We need 100,000 upright pivots a year for the front caster of a household robot vacuum cleaner, which swivels freely without grease in dust and hair. Taking the ceiling of the caster's well as zero, the pivot turns in a plain plastic bore 4.2 mm across that runs up to a flat face at +11 mm, with 8 mm of free height above it; below, it is fixed in the caster's plastic body, whose top face lies at −1 mm and whose 3.9 mm bore goes down to −9.4 mm. The floor, at −30 mm, pushes up with 6 N at 10 mm from the axis and back with as much as 8 N, and the caster must not drop out when the robot is picked up.

The worst moment at the ceiling is 8 × 30 + 6 × 10 = 300 N mm. In a 4 mm round that is 300 × 32 / (π × 4³) = 48 MPa, which is little for steel, and the 4.2 mm bore leaves 0.2 mm to turn in. I choose 304 stainless, since damp dust would rust plain steel and roughen the plastic bore.

A collar 7 mm across and 1 mm thick fills the gap between body and ceiling. It carries the upward load as a thrust washer and sets how far the stem is pressed in. Below it the 4 mm shank has 0.1 mm of press in the body. Above the bore, a groove 3.2 mm across and 0.65 mm wide takes a standard retaining clip, with 0.2 mm of play over the flat face. Both ends are chamfered by 0.4 mm. Heading upsets the collar from 4 mm wire, where turning would cut most of a 7 mm bar to chips.

The part in CadQuery (millimetres):

```python
"""Caster stem. z = 0 is the floor, so the ceiling of the caster's well is at z = 30."""

import cadquery as cq

CASTER_TOP, CASTER_ROOF, STEM_TOP, STEM_D = 20.6, 30, 41, 4

STEM_GROOVE = (3.2, STEM_TOP + 0.2, STEM_TOP + 0.85)  # for a DIN 6799 clip


def make_caster_stem():
    r, (groove, z0, z1), foot, top = STEM_D / 2, STEM_GROOVE, CASTER_TOP + 0.5, STEM_TOP + 3
    return (
        cq.Workplane("XZ")
        .polyline([(0, foot), (r - 0.4, foot), (r, foot + 0.4), (r, CASTER_ROOF - 1), (3.5, CASTER_ROOF - 1), (3.5, CASTER_ROOF), (r, CASTER_ROOF),
                   (r, z0), (groove / 2, z0), (groove / 2, z1), (r, z1), (r, top - 0.4), (r - 0.4, top), (0, top)])
        .close()
        .revolve(360, (0, 0, 0), (0, 1, 0))
    )


result = make_caster_stem()
```
